- Gives a pool robot a push from behind when it meets an obstacle.
- Datum: the motor's face; distances run along the shaft.
- Shaft: 5 mm with a flat 0.5 mm deep, ending at 13, tapped M3 in its end.
- It turns in a fixed nozzle with a bore of 39.9 mm at its narrowest round the blades.
- Bars across the nozzle's mouth come no nearer than about 20.
- 4,000 rpm at 0.022 N m; 0.04 N m at most. It turns clockwise, seen from behind the robot.
- Under water, with sand and small debris passing through.
- 20,000 a year.

Twisted blades at this number call for a moulding, and thin blades that meet grit call for stiffness, so I use glass-filled nylon.

Three blades reach 37 mm across, which leaves about 1.5 mm to the nozzle for sand to pass. Each is 2 mm thick along the shaft, which is about 1.4 mm square to its face at the hub, and climbs 7 mm at the hub over 70° of turn, less toward the tip. Three times 70° is 210°, so no blade hides another. The mould opens in a straight pull, with its parting along the middle of each blade.

The hub is 10 mm across and 11 long. A bore with one flat takes the shaft for 9 mm and drives without a key. The last 2 mm form a crown with a 3.3 mm hole, and an M3 screw clamps it to the shaft's end. Hub and screw head end well short of the bars.

The model, in build123d:

```python
"""Propeller. Of the rear boost; z = 0 is the hub's end toward the motor, 4 from the motor's face, and z runs toward the shaft's end"""

import math
from build123d import *

SUB = Mode.SUBTRACT
CLIP = Mode.INTERSECT
DRAFT = 0.6
SHUT_OFF = 4  # degrees, where the mould's halves shut on each other
LEAN, STEEP, SHUT = (math.tan(math.radians(a)) for a in (DRAFT, 2 * DRAFT, SHUT_OFF))
NOZZLE_R = 20


def block(x0, x1, y0, y1, z0, z1):
    return Solid.make_box(abs(x1 - x0), abs(y1 - y0), abs(z1 - z0), Plane((min(x0, x1), min(y0, y1), min(z0, z1))))


def rod(a, b, d):
    way = Vector(b) - Vector(a)
    return Solid.make_cylinder(d / 2, way.length, Plane(a, z_dir=way))


def post(root, tip, d, lean=LEAN):
    """A drafted post, d across at its tip."""
    way = Vector(tip) - Vector(root)
    return Solid.make_cone(d / 2 + way.length * lean, d / 2, way.length, Plane(root, z_dir=way))


def flatted(d, flat, z0, z1, turns=(0,)):
    """The seat for a shaft with a flat at each of those turns from +x; it widens toward z0."""
    return post((0, 0, z0), (0, 0, z1), d) - [Rot(0, 0, turn) * Pos(d / 2 - flat, 0, z1) * Rot(0, -DRAFT, 0) * block(0, d, -d, d, z0 - z1 - 1, 1) for turn in turns]


def blade(r0, r1, height, sweep, t, under=False):
    """One blade on +x, from radius r0 to r1. under: the room below its middle, which the mould's core fills; its sides lean."""
    wires = []
    for r, rise in ((r0, height), (r1, height * 0.72)):
        w, low = r * math.tan(math.radians(sweep / 2)), (height - rise) / 2 + 1
        lead, trail = low + t / 2, low + rise + t / 2
        lines = [(-w, lead), (w, trail), (w + 2 * (trail + 2) * SHUT, -2), (-w - 2 * (lead + 2) * SHUT, -2)] if under else [(-w, low + t), (w, low + rise + t), (w, low + rise), (-w, low)]
        wires.append(Wire.make_polygon([(r + (under and r == r1) * (trail - z) * SHUT, y, z) for y, z in lines]))
    return Solid.make_loft(wires, True)


PROPELLER = dict(count=3, r0=3.5, r1=NOZZLE_R - 0.5, height=7, sweep=70, t=2)


def under_blades(count, **form):
    return [Rot(0, 0, 360 * k / count) * blade(**form, under=True) for k in range(count)]


def bladed(count, hub, length, **form):
    with BuildPart() as p:
        with PolarLocations(0, count):
            add(blade(**form))
        Cylinder(form["r1"] - 1, 60, mode=CLIP)
        add(post((0, 0, 0), (0, 0, length), hub, STEEP))
        add([post((0, 0, length), (0, 0, 0), hub + 2.2 * length * STEEP, STEEP) & room for room in under_blades(count, **form)])  # under a blade the hub's draft is reversed
    return p.part


with BuildPart() as p:
    add(bladed(hub=10, length=11, **PROPELLER))
    add([flatted(5.1, 0.5, -1, 9), rod((0, 0, 8), (0, 0, 12), 3.3)], mode=SUB)

result = p.part
```
